- Passes the return pull from a cylinder's stud to a lift shaft. The two heads meet face to face; that plane is the datum.
- Below datum: a button 18.5 mm across and 4 mm thick, then a 12 mm neck 4.5 mm long, then a collar.
- Above datum: the shaft's head, 19.45 mm across and 8 mm long, then a 12 mm neck 4 mm long. An M4 thread enters the head from the near side, 4 mm above datum.
- The button must float 0.5 mm sideways; end play about 0.2 mm.
- Fitted from the near side, through a window 44 x 42 mm, after both heads are in place. It later travels into a 31 mm bore.
- Pull: 2,800 N at worst.
- Yearly need: 300.

Both heads are already in place when this piece arrives, so it has to slide on sideways. A T-slot open on the far side does that. It is 13 mm wide at the necks and 19.5 mm at the heads, and 12.2 mm high over 12 mm of metal, which leaves the 0.2 mm of end play.

The blank is turned from 42CrMo4 to 30 mm, which leaves 0.5 mm all round in the 31 mm bore, and is 19.9 mm long. The slot is then milled while the blank is held on a stub. The rear lip is 3.8 mm thick. Taking only the half-round end of the slot, 2,800 N shears π x 9.75 x 3.8 = 116 mm², or 24 MPa.

One M4 screw keeps the socket on the shaft. Its seat is a flat 12.5 mm from the centre, so that a low button head stays inside the 15 mm radius. Nickel plating guards against rust.

CAD program (CadQuery, mm):

```python
"""Coupling socket. Open toward the far side, it slides over the stud's button and the shaft's tail.

z = 0 is its rear face, 8 mm below the datum where the two heads meet; z points to the shaft.
"""

import cadquery as cq

SLIP = 0.1  # off the front lip, so that it enters the shaft's neck
LEAD = 0.5
STUD_COLLAR = 3
STUD_NECK = (12, STUD_COLLAR, 4.5)
BUTTON_T = 4
TAIL_D = 19.5
TAIL_HEAD = 8
TAIL_NECK = (STUD_NECK[0], TAIL_HEAD, 4)
SOCKET_D, SOCKET_FLAT, SOCKET_SCREW = 30, 12.5, 4
SLOT_DEPTH, SLOT_NECK, BACKLASH = 8, 13, 0.2
SLOT_FROM, SLOT_TO = SLOT_DEPTH - BUTTON_T - BACKLASH, SLOT_DEPTH + TAIL_HEAD
SOCKET_LEN = SLOT_TO + TAIL_NECK[2] - SLIP
SOCKET_SCREW_AT = SLOT_DEPTH + TAIL_HEAD / 2
CLEAR = {2: 2.4, 3: 3.4, 4: 4.5, 5: 5.5}

socket = (
    cq.Workplane("XY")
    .circle(SOCKET_D / 2)
    .extrude(SOCKET_LEN)
    .faces("<Z or >Z")
    .edges()
    .chamfer(LEAD)
)

for width, start, end in ((SLOT_NECK, 0, SOCKET_LEN), (TAIL_D, SLOT_FROM, SLOT_TO)):
    slot = (
        cq.Workplane("XY", origin=(SOCKET_D / 2, 0, start))
        .slot2D(SOCKET_D + width, width)
        .extrude(end - start)
    )
    socket = socket.cut(slot)

seat = cq.Workplane("YZ", origin=(-SOCKET_FLAT, 0, SOCKET_SCREW_AT))
socket = socket.cut(seat.rect(2 * SOCKET_D, 2 * SOCKET_D).extrude(-SOCKET_D))
socket = socket.cut(seat.circle(CLEAR[SOCKET_SCREW] / 2).extrude(SOCKET_FLAT))

result = socket
```
